The fuses of an outdoor robot lie behind an opening of 440 × 60 mm in a sloping plastic lid. We need the cover for it, 20 a year. A closed-cell foam seal, 470 × 90 mm outside and 15 mm wide, lies round the opening and must be squeezed from 3 to 2 mm to keep rain out. Ten spacers, 2 mm high, set that squeeze. They stand over M4 threads in a frame behind the lid, in two rows 75 mm apart with five threads at 110 mm pitch, centred on the opening. Assume that the squeezed foam pushes back with 50 kPa. The cover is opened with a hand tool in the field.

Between two screws the foam tries to bow the cover outward, and where it bows the seal loses its squeeze. That decides the thickness.

The foam pushes with 0.05 × 15 = 0.75 N on each millimetre of edge. Counting only a 15 mm strip of 3 mm aluminium, held every 110 mm, the end bays bow by about 0.3 mm of the 1 mm squeeze. At 1.5 mm thickness the cover would have an eighth of the stiffness, and the foam would lose much more of its squeeze.

So the cover is a flat plate of 5052-H32, laser-cut to 470 × 90 × 3 mm. The outline matches the seal, with 10 mm corner radii. Ten 4.5 mm holes pass the M4 screws. No bend or rib is needed, which keeps it to one cut and a coat of white powder. The alloy also stands salt air well where the paint gets scratched.

The part in CadQuery (millimetres):

```python
"""Hatch."""

import cadquery as cq

SIDES = (-1, 1)
CLEAR = {3: 3.4, 4: 4.5, 5: 5.5, 6: 6.6, 8: 9, 10: 11, 12: 13.5, 16: 17}
HATCH = (470, 90)
HATCH_RIM = 15
HATCH_T = 3
HATCH_PITCH = 110

HATCH_SCREWS = [(HATCH_PITCH * k, s * (HATCH[1] - HATCH_RIM) / 2) for k in range(-2, 3) for s in SIDES]

t = HATCH_T
hole = CLEAR[4]

plate = (
    cq.Workplane("XY")
    .rect(*HATCH)
    .extrude(t)
    .edges("|Z")
    .fillet(10)
    .cut(cq.Workplane("XY").pushPoints(HATCH_SCREWS).circle(hole / 2).extrude(t))
)

result = plate
```
